In a pet ball's clear polycarbonate shell, a greased acetal bush of 10.8 mm turns at up to 1,700 rpm with 2.8 N across it, and the shell needs a proper bearing surface there, made 200,000 times a year. Measured from the ball's centre along the axis, the bush's journal ends at 22.8 mm with a 0.5 mm bevel; the shell is moulded round this piece in a hub 16.6 mm across that begins at 19.0 mm, where a funnel of 15.2 mm mouth starts to narrow. When the owner closes the ball the bush may arrive 2.6 mm off the axis, and the piece must neither turn nor slide in the shell.

Acetal on greased nylon is a good plain bearing, so a small nylon ring goes in where the bush runs and the shell stays clear. The bore is 11.0 mm, 0.2 mm over the bush, and cylindrical from 20.8 to 22.8 mm.

Below that it opens as a cone that carries on the shell's funnel without a step. The funnel reaches 2.1 mm beyond the bore, and with the bush's 0.5 mm bevel it catches the stated 2.6 mm.

The wall is 1.1 mm. Friction tries to turn the ring with only about 2.8 x 0.1 x 5.4 = 1.5 mN m, but a smooth ring could work loose. An eight-sided collar, 14 mm across flats and 0.9 mm thick, is therefore buried in the hub and locks it both ways. Its corners still leave 0.7 mm of shell outside them. The ring is injection moulded, gated in a collar flat, clear of the bore.

The model, in CadQuery:

```python
"""Pole ring."""

import math

import cadquery as cq

CORE_FLAT = 18
END_FLOAT = 0.2
POLE_BORE_D = 11  # the bush runs in it with 0.2 of play
BUSH_FLANGE_T = 0.8
BUSH_TOP = 22.8
POLE_HUB_Z = CORE_FLAT + BUSH_FLANGE_T + END_FLOAT
FUNNEL_W, FUNNEL_H = 2.1, 1.8  # with the bush's bevel it catches a bush that arrives 2.6 off the axis
RING_WALL, RING_KEY, RING_KEY_Z, RING_KEY_T = 1.1, 0.4, 20.9, 0.9  # the nylon ring in which the bush runs; an eight-sided collar keys it in the shell


def ring_outside():
    outer = POLE_BORE_D / 2 + RING_WALL
    key = (
        cq.Workplane("XY", origin=(0, 0, RING_KEY_Z))
        .polygon(8, 2 * (outer + RING_KEY) / math.cos(math.pi / 8))
        .extrude(RING_KEY_T)
        .rotate((0, 0, 0), (0, 0, 1), 22.5)
    )
    return (
        cq.Workplane("XY", origin=(0, 0, POLE_HUB_Z))
        .circle(outer)
        .extrude(BUSH_TOP - POLE_HUB_Z)
        .union(key)
    )


# Its lead-in carries on the shell's funnel
bore = POLE_BORE_D / 2
funnel = (
    cq.Workplane("XZ")
    .polyline([(0, POLE_HUB_Z), (bore + FUNNEL_W, POLE_HUB_Z), (bore, POLE_HUB_Z + FUNNEL_H), (bore, BUSH_TOP), (0, BUSH_TOP)])
    .close()
    .revolve(360, (0, 0, 0), (0, 1, 0))
)
ring = ring_outside().cut(funnel)

result = ring
```
